- The latch of a folding drone arm pulls on an M6 screw. This part anchors the screw and lets it swing by 25° when the latch is opened.
- It turns in a cross hole of 12.1 mm in an aluminium casting. The hole is open at both ends and 20.4 mm long on its axis; the casting's sides lean, and leave 20.1 mm along the edge where the screw enters.
- The screw enters square to that hole, at the middle of its length, through a slot that narrows to 7.5 mm at the hole's edge and 7 mm on its axis.
- Pull: 2.5 kN, held for as long as the arm is open.
- The screw is turned to set the latch, and must find full thread.
- Nothing may stand out of the casting's sides.
- Outdoors, with pesticide and wash water.
- 120,000 needed a year.

A round bar with a cross thread is both nut and pivot. I saw 12 mm bar to 18 mm, and drill and tap M6 right through its middle. The thread is 12 mm long, two diameters.

The screw's play sets the length. Where the screw enters, the hole is 20.1 mm long, so the ends of a centred 20 mm nut would lie only 0.05 mm inside. The screw has 0.75 mm of play to each side in the 7.5 mm slot there and takes the nut along, so an end of that nut could stand out of the casting by 0.7 mm. At 18 mm the ends stay at least 0.3 mm inside.

Outside the slot, 11 mm of length bears on the casting: 2,500 N / (11 × 12 mm) = 19 MPa, low enough for aluminium that also serves as the bearing.

The weakest section is at the thread, where two segments of the bar remain. Taken as a beam between its two seats, the nut sees 1,250 N × 6.25 mm = 7.8 N m there, or about 160 MPa. That is within stainless steel, but leaves no reason to go thinner.

I choose 303 because it cuts and taps cleanly. The part is tumbled to take off the burrs, and passivated.

The part in CadQuery (millimetres):

```python
"""Barrel nut."""

import cadquery as cq

BARREL_D = 12
BARREL_L = 18  # its ends stay inside the casting, though the screw's play shifts it by 0.75
TAP = 6

casting = cq.Workplane("YZ", origin=(-BARREL_L / 2, 0, 0)).circle(BARREL_D / 2).extrude(BARREL_L)

# the tapped hole runs right across the barrel
hole = cq.Workplane("XZ", origin=(0, BARREL_D, 0)).circle(TAP / 2).extrude(2 * BARREL_D)

result = casting.cut(hole)
```
